An aluminium bar 5 mm thick swings ±5.3° about an upright steel sleeve in a rover's suspension. It needs a bearing. The bar has a reamed hole of 11.00 mm. The sleeve is 7.95 mm across and doesn't turn. Its running length is 5.6 mm, between a steel shoulder 14 mm across above and a 15 mm washer below.

The side load reaches 200 N, and the motion is slow. Grit and damp get in, and nobody will oil it. The painted faces of the bar must not rub on the steel. Yearly need: 200.

Slow rocking without oil suits phosphor bronze on stainless steel, and the load is mild: 200 N over 8 x 4.8 mm of bore is 5 MPa. A rolling bearing would gain nothing over so small an angle.

The outside is 11.04 mm, a 0.04 mm press into the bar. The bore is reamed to 8.00 mm, which gives 0.05 mm of play on the sleeve. Pressing closes the bore a little, so the fit is tried with the sleeve afterwards.

At 5.4 mm the bush is longer than the bar is thick. It stands 0.2 mm proud on each side and takes the rubbing in place of the paint, and it keeps 0.2 mm of end play. All edges have 0.3 mm chamfers, which also lead it into the hole. It is turned, parted off and faced to length.

The part in build123d (millimetres):

```python
"""Beam bush."""

from build123d import *

BUSH_OD, BUSH_ID, BUSH_H = 11, 8, 5.4


def figure(points, plane=Plane.XY):
    """A closed figure on a plane; a third number rounds that corner."""
    with BuildSketch() as sketch:
        with BuildLine():
            Polyline([p[:2] for p in points], close=True)
        make_face()
        for x, y, radius in (p for p in points if len(p) == 3):
            fillet(sketch.vertices().sort_by_distance((x, y, 0))[0], radius)
    face = sketch.face()
    return plane * (face if face.normal_at().Z > 0 else -face)


def section(points):
    """A half section (radius, height) to revolve about z."""
    return figure(points, Plane.XZ)


def ring_section(bore, outside, height, edge=0.0):
    a, b = bore / 2, outside / 2
    if not edge:
        return [(a, 0), (b, 0), (b, height), (a, height)]
    return [(a + edge, 0), (b - edge, 0), (b, edge), (b, height - edge), (b - edge, height), (a + edge, height), (a, height - edge), (a, edge)]


BEAM_BUSH = ring_section(BUSH_ID, BUSH_OD + 0.04, BUSH_H, 0.3)
points = BEAM_BUSH

with BuildPart() as piece:
    revolve(section(points))

result = piece.part
```
